- Each leg of a roller table stands on a height-adjustable foot, moved by an upright M16 jack screw with its head down. This part keeps the foot captive on that screw, so that winding the screw up also lifts the foot.
- Heights are from the floor. The screw's head rests on the foot plate, and a loose washer, 30 mm across, lies on the head with its top at 26 mm. The part's underside belongs at 27.4 mm, so the washer turns freely.
- It is carried by the foot's upright plate, 70 mm wide, whose face is 25 mm from the screw's axis.
- The leg comes down to 40 mm at its lowest setting.
- The foot is pushed on sideways, with screw and washer already in the leg.
- Load: the foot's own weight, 1.5 kg. The table's weight goes from the screw's head straight into the foot plate.
- Wet with coolant. The foot's other plates are 8 mm S235.
- 900 a year, six to a table.

Because the foot goes on sideways, the hole for the screw has to be open at one side, which makes this a flat fork. The opening is 20 mm wide: 2 mm of room either side of the M16 thread, while the 30 mm washer is still caught by 5 mm on each side. The prongs run 9 mm past the screw's axis, so they reach over the washer at its widest.

Strength decides nothing. The foot's 15 N at 25 mm is 375 Nmm on a root of 533 mm³, under 1 MPa. The fork is therefore laser-cut from the same 8 mm S235 as the rest of the foot. Its top comes to 35.4 mm, 4.6 mm below the leg at the lowest setting.

The root is 50 mm wide on a 70 mm plate, which leaves 10 mm at each end for the weld to run round. The prongs' corners are rounded to 4 mm. It is tumbled, then zinc plated with the welded foot.

The part in OpenSCAD (millimetres):

```openscad
// Foot fork. Its underside is at z = 0, which is 27.4 mm above the floor.
// x = 0 is the leg's middle; the root meets the foot's upright plate at x = 20, and the screw's axis is at x = -5.

$fn = 96;

PLATE = 8;
POST_W = 40;
PLATE_R = 4;
FORK_L = 34;
FORK_W = 50;
FORK_GAP = 20;
JACK_IN = 5;  // from the leg's middle inward to the screw's axis, so that a spanner swings clear of the foot's upright plate

// One arm, over the full length, with its free end rounded
module arm() {
    hull() {
        for (y = [FORK_GAP / 2 + PLATE_R, FORK_W / 2 - PLATE_R])
            translate([POST_W / 2 - FORK_L + PLATE_R, y])
                circle(r = PLATE_R);
        translate([0, FORK_GAP / 2])
            square([POST_W / 2, (FORK_W - FORK_GAP) / 2]);
    }
}

// The web that joins the arms, with the round bottom of the gap
module web() {
    difference() {
        translate([-JACK_IN, -FORK_W / 2])
            square([POST_W / 2 + JACK_IN, FORK_W]);
        translate([-JACK_IN, 0])
            circle(d = FORK_GAP);
    }
}

linear_extrude(height = PLATE)
    union() {
        web();
        arm();
        mirror([0, 1]) arm();
    }
```
